- Holds the stepper motor that moves a microplate carrier sideways in a dark chamber at 37 °C.
- Stands on a 5 mm aluminium bridge, which can be drilled for it. Heights count from the bridge's top, depths from the motor's axis, which runs left to right 25 mm up.
- Motor, on the left: 42.3 mm square, boss 22 × 2 mm, four M3 threads 4.5 mm deep on a 31 mm square. Its 8 mm lead screw is 150 mm long from the motor's face and must reach 138 mm beyond the mount's right face.
- That right face is the carrier's end stop. The carrier's saddle meets it 13 to 22 mm up and from 14 to 46 mm in front of the axis.
- Room: 21.5 mm behind the axis, 26 mm in front, 52 mm high.
- Load along the screw: 10 N running. A stall at 260 N mm, with 8 mm lead and 60% efficiency, gives about 120 N either way.
- 300 a year.

The hardest case is a stall at the far end of travel, which pushes the motor away from its mount: 260 × 2π × 0.6/8 = 123 N, 25 mm above the bridge. That tips the foot about its edge, 4 mm from the screws, so two M4 screws share 123 × 25/4 = 769 N, or about 380 N each. Their threads are in the foot, 16 mm apart, and are entered from under the bridge.

A plain upright plate, 42 × 46 × 8 mm, is enough. It is milled from 6061-T6 and anodised black, because it stands in the dark chamber. At 8 mm thick it lets the lead screw reach 142 mm past the stop face, where 138 is needed.

A 22.1 mm bore centres the motor's boss and lets the screw through. Counterbores leave 4.5 mm of wall under the heads, so M3 × 8 screws enter the motor by 3.5 mm and don't bottom in its 4.5 mm threads. The front edge reaches 21 mm from the axis, which gives the saddle a strip 7 mm wide to stop against.

The part in FreeCAD (millimetres):

```python
"""Motor mount."""

import FreeCAD as App
import Part
from FreeCAD import Vector

DOWN = Vector(0, 0, -1)
RIGHT = Vector(1, 0, 0)
SIDES = (-1, 1)
PITCH = {2.5: 0.45, 3: 0.5, 4: 0.7, 5: 0.8, 6: 1, 12: 1.5}
CLEAR = {2.5: 2.9, 3: 3.4, 4: 4.5, 6: 6.6}

NEMA17 = (42.3, 31, 3)
PILOT_D = 22
BRIDGE_T = 5
X_SCREW_H = 25
MOUNT_T = 8
MOUNT_SCREWS = [Vector(0, s * 8, -BRIDGE_T) for s in SIDES]
X_MOTOR = Vector(-MOUNT_T / 2, 0, X_SCREW_H)
MOTOR_SEAT = 4.5  # of wall left under a motor screw's head


def rod(places, way, d, low, high):
    """Cylinders along the given way: for a screw, the way its head looks."""
    return [Part.makeCylinder(d / 2, high - low, p + way * low, way) for p in places]


def drill(places, way, d, depth):
    return rod(places, way, d, -depth, 0)


def tap(places, way, d, depth):
    """A blind thread, its core drilled three pitches deeper."""
    pitch = PITCH[d]
    return drill(places, way, d, depth) + drill(places, way, d - pitch, depth + 3 * pitch)


def counterbore(places, way, d, depth, head=6, above=30):
    return drill(places, way, CLEAR[d], depth) + rod(places, way, head, 0, above)


def motor_seat(motor, thickness):
    """NEMA 17 face, its screws sunk in the other side."""
    pilot = rod([motor], RIGHT, PILOT_D + 0.1, 0, thickness)
    return pilot + counterbore(motor_screws(motor), RIGHT, 3, MOTOR_SEAT)


def motor_screws(motor, seat=MOTOR_SEAT):
    half = NEMA17[1] / 2
    return [motor + Vector(seat, sy * half, sz * half) for sy in SIDES for sz in SIDES]


mount = Part.makeBox(MOUNT_T, 42, X_SCREW_H + 21, Vector(-MOUNT_T / 2, -21, 0))
mount = mount.cut(motor_seat(X_MOTOR, MOUNT_T))
mount = mount.cut(tap([p - DOWN * BRIDGE_T for p in MOUNT_SCREWS], DOWN, 4, 9))

result = mount.removeSplitter()
Part.show(result)
```
